When joint plates clamp the last 50 mm of a U-shaped copper bar, its legs must not close. This part fills the slot there and takes the squeeze.

The slot is 4.7 wide and 28 high, open below and at the end, with 0.5 corners at its roof. Measure from the bar's end face and underside. A 3 mm spring pin passes through both legs 73 in and 14 up. An M2.5 x 4 screw with a 0.4 washer enters the end face 8.5 up; the washer grips the legs' ends so that the part can't turn about the pin. Plug blades use the slot from 93 inward, so stay short of that. The part is pinned before the sleeve goes on, and must sit at the right height for the pin by itself. It touches bare copper for life in room air. 160,000 a year.

At this volume a flat blank is the obvious form: 5052-H32 aluminium, 4.5 thick, leaving the legs 0.2 to close in all. It is tumbled, then tinned, since bare aluminium against copper would corrode.

It is 87 long, which carries it past the pin and stops 6 short of the blades. The inner 28 mm is a heel 27.5 high. That stands just under the slot's rounded roof corners and sets the height while the pin is driven. The rest is 24.5 high, with a small window 4 high and 7 deep in the end. Outline corners are rounded 1.5 for the punch.

The M2.5 hole is tapped 5 deep into the edge, where the screw reaches 3.6. It leaves 1 mm of metal on each side, so it is drilled in a jig.

The model, in CadQuery:

```python
"""Spacer. It fills the end of a busbar's slot, so that the joint pack cannot close the legs."""

import cadquery as cq

SLOT_H = 28
SPACER_T, SPACER_H, SPACER_R = 4.5, 24.5, 1.5
WINDOW_Z, WINDOW_H, WINDOW_DEPTH = 15.5, 4, 7
STOP_Z = 8.5
STOP_SCREW = (2.5, 4, 5, 2.1)
STOP_TAP, STOP_CORE, STOP_DRILL = 5, 2.05, 6.5  # depth of thread, tap drill and its depth
SPACER_L, HEEL_L, HEEL_H = 87, 28, 27.5  # the heel, just under the slot's round corners, sets its height for pinning
PIN_Y, PIN_Z = SPACER_L - HEEL_L / 2, SLOT_H / 2  # the sleeve covers the pin
PIN_D = 3


def spacer_outline():
    heel, low, high = SPACER_L - HEEL_L, WINDOW_Z - WINDOW_H / 2, WINDOW_Z + WINDOW_H / 2
    r = SPACER_R
    return (
        cq.Workplane("YZ")
        .moveTo(r, 0)
        .lineTo(SPACER_L - r, 0).tangentArcPoint((r, r))
        .lineTo(SPACER_L, HEEL_H - r).tangentArcPoint((-r, r))
        # the heel's step is two radii high, so its arcs meet
        .lineTo(heel + r, HEEL_H).tangentArcPoint((-r, -r)).tangentArcPoint((-r, -r))
        .lineTo(r, SPACER_H).tangentArcPoint((-r, -r))
        # window
        .lineTo(0, high + r).tangentArcPoint((r, -r))
        .lineTo(WINDOW_DEPTH - r, high).tangentArcPoint((r, -r))
        .lineTo(WINDOW_DEPTH, low + r).tangentArcPoint((-r, -r))
        .lineTo(r, low).tangentArcPoint((-r, -r))
        .lineTo(0, r).tangentArcPoint((r, -r))
        .close()
    )


stop = cq.Workplane("XZ", origin=(0, 0, STOP_Z))

spacer = (
    spacer_outline()
    .moveTo(PIN_Y, PIN_Z).circle(PIN_D / 2)
    .extrude(SPACER_T / 2, both=True)
    .copyWorkplane(stop).hole(STOP_SCREW[0], STOP_TAP)
    .copyWorkplane(stop).hole(STOP_CORE, STOP_DRILL)
)

result = spacer
```
